- Supports one side wing of a drone's plastic spray tank on the tube between two landing legs.
- Datum: the tube's axis, at mid-length, with z square to the tank's sloping floor.
- Tube: aluminium, 25 mm outside, 562 mm long, plain where the mount sits. It may not be drilled here.
- Tank: four bosses with flat ends in the plane z = 14.9 mm, each 22 mm across with an M4 thread, at 28 mm either side of the axis and 25 mm either way along it. The tank's skin is 3 mm beyond that plane.
- Load: 345 N, half the full tank, if the frame above carries nothing.
- Screws must be reachable from below.
- Spray, mud and hosing.
- 10,000 a year.

All four bosses lie in one plane parallel to the tube, so the mount has the same section from end to end. I extrude it in 6063-T6, which flows well into such a shape, and saw it to 80 mm.

The section is a sleeve with a flange on each side. It is glued on, since the tube may not be drilled. A bore left as extruded varies by about 0.3 mm either way, so one of 25.2 mm, with 0.1 mm all round for glue, could come out at 24.9 mm and not pass over the tube. The bore is therefore 25.6 mm, which leaves 0.15 to 0.45 mm all round for a gap-filling epoxy. The plane at 14.9 mm leaves 2.1 mm of metal over the bore; the sides and bottom have 3.7 mm.

The flanges are 3 mm thick and reach 38 mm from the axis, enough to back most of each boss. Half the load, 172 N, acts 11.5 mm outside the sleeve on each of them. Over 80 mm of length that bends the root to 172 x 11.5 / 120 = 16 MPa. The 5 mm holes give the M4 screws some play for a moulded tank, and their heads are open from below.

CAD program (OpenSCAD, mm):

```openscad
// Lower tank mount.
// It rides on the crossbar and carries a wing of the tank

$fn = 96;

RAIL_X = 118;
RAIL_Z = 500;
LEG_SPLAY = 26;
LEG_HEADING = 50;
BAR_D = 25;
BAR_DOWN = 328;
// the wings' floors rise from this height on the centre line
BELLY_Z = 120;
BELLY_SLOPE = 0.5;
SADDLE_LONG = 80;
SADDLE_SCREWS = [28, 25];
INSERT_FLANGE = 3;

BAR_AT_X = RAIL_X + BAR_DOWN * sin(LEG_SPLAY) * cos(LEG_HEADING);
BAR_AT_Z = RAIL_Z - BAR_DOWN * cos(LEG_SPLAY);
BELLY_ANGLE = atan(BELLY_SLOPE);
SADDLE_FACE = (BELLY_Z + BELLY_SLOPE * BAR_AT_X - BAR_AT_Z) * cos(BELLY_ANGLE) - INSERT_FLANGE;
TANK_MOUNT_BORE = BAR_D + 0.6; // as extruded it varies by 0.3 either way; epoxy fills the gap

body_r = 16.5;   // half width of the body, and its depth below the bar's axis
body_round = 11;
flange_w = 76;
flange_t = 3;
flange_round = 1;
root_round = 2;
screw_d = 5;
eps = 0.01;

module body_section() {
    hull() {
        for (side = [-1, 1])
            translate([side * (body_r - body_round), body_round - body_r])
                circle(body_round);
        translate([-body_r, 0])
            square([2 * body_r, SADDLE_FACE - flange_t / 2]);
    }
}

module flange_section() {
    translate([-flange_w / 2, SADDLE_FACE - flange_t])
        offset(r = flange_round) offset(delta = -flange_round)
            square([flange_w, flange_t]);
}

module tank_mount_section() {
    // fillets where the flange meets the body
    offset(r = -root_round) offset(delta = root_round)
        union() {
            body_section();
            flange_section();
        }
}

module lower_tank_mount() {
    difference() {
        rotate([90, 0, 0])
            linear_extrude(SADDLE_LONG, center = true)
                tank_mount_section();

        // crossbar
        rotate([90, 0, 0])
            cylinder(d = TANK_MOUNT_BORE, h = SADDLE_LONG + 2 * eps, center = true);

        // saddle screws
        for (x = [-1, 1], y = [-1, 1])
            translate([x * SADDLE_SCREWS[0], y * SADDLE_SCREWS[1], SADDLE_FACE - flange_t - eps])
                cylinder(d = screw_d, h = flange_t + 2 * eps);
    }
}

lower_tank_mount();
```
